- Joins the front left landing leg of a 100 kg drone to the underside of its frame.
- Frame side: a flat seat with three M5 bolts coming down through it, which reach 10 mm past it. From the rear outboard bolt as datum, the others are 76 mm forward, and 81 mm forward with 33 mm inboard.
- Leg: a 30 mm tube. Its axis meets the seat 35.5 mm forward and 27 mm inboard of the datum. Going down, it leans 19 degrees forward and 5 degrees outboard from square to the seat. The tube's end stops 20 mm short of the seat, measured along the axis.
- Two M5 bolts cross the tube from outboard to inboard, 34 and 54 mm from its end.
- Worst load: 2 kN upward at the foot, 150 mm ahead of where the axis meets the seat and 58 mm outboard of it.
- Wet fertiliser. 3,000 a year.

Two skewed directions meet here, a flat seat and a leaning tube. A casting makes that angle for nothing, where a welded bracket would need a jig and straightening. I choose die-cast A380, and paint it, since its copper lets wet fertiliser corrode it.

The body is a 40 mm boss round a 30.2 mm bore, which leaves walls of 4 to 5 mm and grips the last 66 mm of tube. The bore is cast small and machined, since draft would let the tube rock.

The flange is 7 mm thick and tapped M5, so the frame's own bolts hold the leg and no nuts are needed. Threadlocker keeps these bolts from shaking loose. A landing load tips the socket about its front edge: 2 kN at 95 mm, against the rear bolt at 91 mm, pulls about 2.1 kN. That is some 150 MPa in an M5. A thin gusset runs fore and aft, in the plane of that bending, and ties flange to boss.

CAD program (CadQuery, mm):

```python
"""Front left leg socket. The origin is the middle of the tube's end, not the datum bolt: z up the tube, x aft, y inboard."""

import math
import cadquery as cq


def tan(a):
    return math.tan(math.radians(a))


FRAME_Z, SLOPE = 558, 12
FRAME = cq.Location((0, 0, FRAME_Z), (0, 1, 0), SLOPE)
BEAM_END = 346
BEAM_W = 30
BEAM_Y = 200
CHANNEL = 69.5
BEAM_OUT = BEAM_Y + BEAM_W / 2
CROSS_X = BEAM_END - BEAM_W / 2
SIDE_BOLT_X, SIDE_BOLT_Y, CROSS_BOLT_Y = (250, 326), 205, (172, 150)
FLANGE = 5.25
SKID_Z = 28
TRACK, LEG_LEAN = 472, 6
LOOP_PATH = [(-298, 536), (-622, 0), (-368, 0), (-247, 134), (95, 134), (216, 0), (464, 0), (265, 326), (265, 422)]
LEG_SOCKET_L, LEG_SOCKET_R, LEG_FLANGE, LEG_BORE, LEG_DRAFT = 66, 20, 7, 30.2, 0.75
LEG_BOLT_Z = (-34, -54)
LEG_GUSSETS = [(-50, 20), (-50, -16), (-17, -64), (17, -64), (40, -34), (42, 36)]

FRAME_BOLTS = [(x, SIDE_BOLT_Y) for x in SIDE_BOLT_X] + [(CROSS_X, y) for y in CROSS_BOLT_Y]
BLOCK_TOP = CHANNEL / 2 + FLANGE


def leg_top():
    """The front end of the bent tube that forms both legs of a side, z out of the tube."""
    (x, z), (x1, z1) = LOOP_PATH[:2]
    return cq.Location((x, 0, z), (0, 1, 0), math.degrees(math.atan2(x - x1, z - z1)))


def leg_seat():
    """The frame's flat seat, seen from the left leg socket."""
    loop_place = cq.Location((0, -TRACK / 2, SKID_Z), (1, 0, 0), -LEG_LEAN)
    return cq.Plane((loop_place * leg_top()).inverse * FRAME * cq.Location((0, 0, -BLOCK_TOP)))


def leg_socket_r(z):
    return LEG_SOCKET_R + z * tan(LEG_DRAFT)


seat, high = leg_seat(), 46

# Flange under the seat, its sides drafted along the tube
x0, x1 = -(SIDE_BOLT_X[0] - 11), -(SIDE_BOLT_X[1] + 15)
y0, y1 = -156, -(BEAM_OUT - 1)
corners = [seat.toWorldCoords(p) for p in [(x0, y0), (x1, y0), (x1, y1), (x0, y1), (x0, y0)]]
outline = cq.Sketch().polygon([(p.x, p.y) for p in corners]).vertices().fillet(5)
slab = cq.Workplane(seat).workplane(offset=-LEG_FLANGE).rect(800, 600).extrude(LEG_FLANGE + 1)
flange = (
    cq.Workplane("XY", origin=(0, 0, high))
    .placeSketch(outline)
    .extrude(-2 * high, taper=1)
    .intersect(slab)
)

# Round socket
boss = (
    cq.Workplane("XZ")
    .polyline([
        (0, -LEG_SOCKET_L),
        (leg_socket_r(-LEG_SOCKET_L), -LEG_SOCKET_L),
        (leg_socket_r(high), high),
        (0, high),
    ])
    .close()
    .revolve(360, (0, 0), (0, 1))
)

# Gussets, 3.2 thick at the tip and thicker by the draft toward the seat
tip = 1.6
root = tip + (high + LEG_SOCKET_L) * tan(LEG_DRAFT)
wedge = (
    cq.Workplane("YZ")
    .polyline([(-root, high), (-tip, -LEG_SOCKET_L), (tip, -LEG_SOCKET_L), (root, high)])
    .close()
    .extrude(300, both=True)
)
gussets = (
    cq.Workplane("XZ")
    .polyline(LEG_GUSSETS)
    .close()
    .extrude(tip + 5, both=True)
    .edges(cq.selectors.NearestToPointSelector((40, 0, -34)))
    .fillet(40)
    .intersect(wedge)
)

# Everything stops at the seat
above = cq.Workplane(seat).rect(800, 600).extrude(200)
socket = flange.union(boss).union(gussets).cut(above)

# Bore for the tube, and the bolts across it
bore = cq.Workplane("XY", origin=(0, 0, -LEG_SOCKET_L)).circle(LEG_BORE / 2).extrude(LEG_SOCKET_L + high)
leg_bolts = (
    cq.Workplane("XZ")
    .pushPoints([(0, z) for z in LEG_BOLT_Z])
    .circle(5.5 / 2)
    .extrude(LEG_SOCKET_R + 3, both=True)
)
socket = socket.cut(bore).cut(leg_bolts)

# M5 threads in the flange are plain, at their major diameter
frame_bolts = [(-x, -y) for x, y in FRAME_BOLTS[:3]]
tap_drills = cq.Workplane(seat).pushPoints(frame_bolts).circle(4.2 / 2).extrude(-(LEG_FLANGE + 4))
threads = cq.Workplane(seat).pushPoints(frame_bolts).circle(5 / 2).extrude(-(LEG_FLANGE + 2))

result = socket.cut(tap_drills).cut(threads)
```
